A gyroscope's housing is open at the bottom, where its sensors and wiring hang. Please close it with a part that also carries its two connectors. Zero is the underside of the metal flange above, 106 across; a centring step on it, 101.8 across, reaches 1 mm down. Three M2.5 threads, reached through the flange, begin at +3 on radius 48.5, at 60, 180 and 300°. A loose-ended 3 mm dowel at 270° ends at −1 and must not drop out. Six other M2.5 screws on that radius, at 30, 120, 150, 210, 240 and 330°, have heads 4.5 across that hang down to −3.5. Inside the step a metal body 89 across hangs to −8, and the screw heads under it to −10.

The connectors are D-sub 7W2: flange 39.2 × 12.5, screws 33.3 apart, 9 deep behind. They face outwards at 135 and 225°, centred at −20, with their flange backs 40 from the axis. The hoods of their plugs, 39.2 × 14.5, come to 7.6 from the flange backs. Leads up to 4 thick go out at 90°, spread from 6 on one side of that line to 17.5 on the other (towards 0°). Sensors reach down to −19.5, and there is free room to −31. Loads are plugging by hand. We build 10 a year.

Two recessed connectors in a round cup would take several set-ups to machine. Sintered in PA12, the part comes out whole, and ten a year need no tool.

It is a cup 106 across and 30 high, with a wall and floor of 1.8. Its bore of 102.4 goes over the flange's step with 0.3 all round. Each connector sits in a recess of 41 × 15.5, on a wall thickened to 2.5 because it takes the push of the plug. The outside is cut flat at 49 from the axis round each recess.

Three full-height bosses carry the screws, so tightening them presses on columns and not on the thin wall. The screw heads sit 4 deep in these bosses. A short pad at 270° stands 0.3 under the dowel and keeps it in. The leads leave by a rounded window, 26 × 11.

The model, in CadQuery:

```python
"""Unit base. The cup under the housing, with two recessed connectors. The flange's underside, the brief's zero, lies at z = -54."""

import math
import cadquery as cq


def polar(radius, angles):
    """Points on a circle."""
    return [(radius * math.cos(math.radians(a)), radius * math.sin(math.radians(a))) for a in angles]


def paired(x, ys):
    """Points left and right of the middle."""
    return [(side * x, y) for y in ys for side in (-1, 1)]


CLEAR = {2: 2.4, 2.5: 2.9, 3: 3.4, 4: 4.5, 5: 5.5, 6: 6.6}
CAP_HEAD = {2: 3.8, 2.5: 4.5, 3: 5.5, 4: 7, 5: 8.5, 6: 10}  # ISO 4762
LEAD = 0.5
DSUB_PITCH = 33.3
DSUB_FLANK = 80
DSUB_CUT, DSUB_HOLE_D = (29.7, 12.3, 2.1), 3.1  # the standard's cut-out for front mounting, 30.5 over its sharp corners
DSUB_HOLES = paired(DSUB_PITCH / 2, [0])
PRINT_GAP = 0.3
UNIT_D = 106
FLANGE_R = 48.5
BASE_SCREWS, CARRIER_DOWEL = (polar(FLANGE_R, at) for at in ((60, 180, 300), (270,)))
CARRIER_FLANGE_Z = -54
CARRIER_STEP_Z = -55
BASE_Z, BASE_WALL, BASE_BOSS_D, BASE_SEAT_Z = -84, 1.8, 6.4, -80
SOCKET_ANGLES, SOCKET_R, SOCKET_Z, SOCKET_RECESS, SOCKET_WALL = (135, 225), 40, -74, (41, 15.5), 2.5  # the input has pins, the output sockets
BASE_FLAT_R, BASE_FLAT_TOP = 49, -60
BASE_WINDOW_X, BASE_WINDOW_Z = (-7, 19), (-81, -70)


def facing(angle, radius, z=0):
    """An upright plane that looks away from the z axis."""
    (x, y), = polar(1, [angle])
    return cq.Plane(origin=(radius * x, radius * y, z), xDir=(-y, x, 0), normal=(x, y, 0))


def posts(points, d, z, height):
    """Upright cylinders that stand on z."""
    return cq.Workplane("XY", origin=(0, 0, z)).pushPoints(points).circle(d / 2).extrude(height)


def rounded(width, height, radius):
    return cq.Sketch().rect(width, height).vertices().fillet(radius)


def middle(span):
    return (span[0] + span[1]) / 2


def extent(span):
    return span[1] - span[0]


def d_shell(size):
    """The outline of a D-sub shell with its long side up; its width counts over the rounded corners."""
    wide, high, radius = size
    width = wide + 2 * radius * (1 / math.tan(math.radians(DSUB_FLANK / 2)) - 1)
    inset = high / math.tan(math.radians(DSUB_FLANK))
    corners = [
        (-width / 2 + inset, -high / 2),
        (width / 2 - inset, -high / 2),
        (width / 2, high / 2),
        (-width / 2, high / 2),
    ]
    return cq.Sketch().polygon(corners + corners[:1]).vertices().fillet(radius)


radius, height = UNIT_D / 2, CARRIER_FLANGE_Z - BASE_Z

room = cq.Workplane("XY", origin=(0, 0, BASE_Z + BASE_WALL)).circle(radius - BASE_WALL).extrude(height)
for angle in SOCKET_ANGLES:
    room = room.cut(
        cq.Workplane(facing(angle, SOCKET_R - SOCKET_WALL, SOCKET_Z))
        .box(2 * radius, SOCKET_RECESS[1] + 2 * BASE_WALL, 20, centered=(True, True, False))
    )
    room = room.cut(
        cq.Workplane(facing(angle, BASE_FLAT_R - BASE_WALL, BASE_FLAT_TOP + 1.5))
        .center(0, -height / 2)
        .box(2 * radius, height, 20, centered=(True, True, False))
    )
room = (
    room
    .cut(posts(BASE_SCREWS, BASE_BOSS_D, BASE_Z, CARRIER_STEP_Z - BASE_Z))
    .cut(posts(BASE_SCREWS, BASE_BOSS_D + 2, BASE_Z, BASE_SEAT_Z - BASE_Z + 3))
    .cut(posts(CARRIER_DOWEL, BASE_BOSS_D + 1.2, CARRIER_STEP_Z - PRINT_GAP - 4, 4))  # keeps the dowel in
)

part = (
    cq.Workplane("XY", origin=(0, 0, BASE_Z))
    .circle(radius)
    .extrude(height)
    .faces("<Z")
    .edges()
    .chamfer(LEAD)
    .cut(room)
)
for angle in SOCKET_ANGLES:
    part = part.cut(
        cq.Workplane(facing(angle, BASE_FLAT_R, BASE_FLAT_TOP))
        .center(0, -height / 2)
        .box(2 * radius, height, 20, centered=(True, True, False))
    )
    socket = facing(angle, SOCKET_R, SOCKET_Z)
    part = (
        part
        .cut(cq.Workplane(socket).placeSketch(rounded(*SOCKET_RECESS, 1)).extrude(10))
        .cut(cq.Workplane(socket).placeSketch(d_shell(DSUB_CUT)).extrude(-SOCKET_WALL))
        .cut(cq.Workplane(socket).pushPoints(DSUB_HOLES).circle(DSUB_HOLE_D / 2).extrude(-SOCKET_WALL))
    )

window = (
    cq.Workplane(facing(90, radius, middle(BASE_WINDOW_Z)))
    .center(-middle(BASE_WINDOW_X), 0)
    .placeSketch(rounded(extent(BASE_WINDOW_X), extent(BASE_WINDOW_Z), 3))
    .extrude(-10)
)
part = (
    part
    .cut(window)
    .cut(posts(BASE_SCREWS, CLEAR[2.5], BASE_Z, CARRIER_STEP_Z - BASE_Z))
    .cut(posts(BASE_SCREWS, CAP_HEAD[2.5] + 0.7, BASE_Z, BASE_SEAT_Z - BASE_Z))
)

result = part
```
